- Holds a robot's front bumper off its hull. Two are used, 150 mm to each side of the centre plane.
- Datum: the hull's front face, x = 0, forward positive.
- Hull: aluminium sheet with a 9 mm hole on the post's axis, backed by a box beam. Sheet, beam wall and sealing washer are 6 mm thick together, and can be reached from behind with a key.
- Bumper: S355 steel tube, gently curved. Over the post's width its back face lies between x = 69.6 (outer side) and 70.9 (inner side).
- The post passes through a 21 mm hole in a cover at x = 58 to 60 and mustn't touch it.
- Load: 4.5 kN straight back, the most that the bumper passes on before it bends.
- Wet and salty.
- 100 a year.

The bumper is a steel tube, so a steel post can simply be welded to it. S235 is enough: 4.5 kN on a 20 mm bar with an 8 mm hole, 264 mm², is 17 MPa. Left bare it would rust in the salt, and corrode the aluminium hull where they touch. So bumper and posts are primed and painted together after welding, the posts' hull ends included, with the threads plugged.

I turn it from 20 mm bar to 69.5 mm long, with both ends faced square and chamfered by 0.5 mm. That length just meets the tube at the post's outer side. Toward the middle the curve leaves a gap of up to 1.4 mm, which the weld fills, so the end needs no shaping. Twenty millimetres also leaves half a millimetre all round in the cover's hole.

The hull end has a blind M8 thread, 20 mm deep. A 25 mm screw from inside puts 19 mm of it into the post, and no screw head shows in front. The bent bumper can be taken off and replaced without touching the hull's welds.

The model, in CadQuery:

```python
"""Bumper post. It is drawn along z: z = 0 is its end on the hull, and z points forward, like x in the brief."""

import math
import cadquery as cq

PITCH = {3: 0.5, 4: 0.7, 5: 0.8, 6: 1.0, 8: 1.25, 10: 1.5, 12: 1.75, 16: 2.0}
TAP_DRILL = {3: 2.5, 4: 3.3, 5: 4.2, 6: 5.0, 8: 6.8, 10: 8.5, 12: 10.2}
LEAD = 0.5  # lead-in chamfer
HULL_FRONT = 685
BUMPER_X = 775
BUMPER_R = 2380
BUMPER_TUBE = (15, 25, 2)
POST_Y, POST_D = 150, 20


def tapped(d, depth):
    """A blind thread, drilled three pitches deeper."""
    r, floor = TAP_DRILL[d] / 2, depth + 3 * PITCH[d]
    return (
        cq.Workplane("XZ")
        .polyline([(0, 0), (d / 2, 0), (d / 2, depth), (r, depth), (r, floor), (0, floor + r * math.tan(math.radians(31)))])
        .close()
        .revolve(360, (0, 0), (0, 1))
    )


POST_L = round(BUMPER_X - BUMPER_R + math.sqrt((BUMPER_R - BUMPER_TUBE[0]) ** 2 - (POST_Y + POST_D / 2) ** 2) - HULL_FRONT - 0.05, 1)

post = (
    cq.Workplane("XY")
    .circle(POST_D / 2)
    .extrude(POST_L)
    .faces("<Z or >Z")
    .edges()
    .chamfer(LEAD)
    .cut(tapped(8, 20))
)

result = post
```
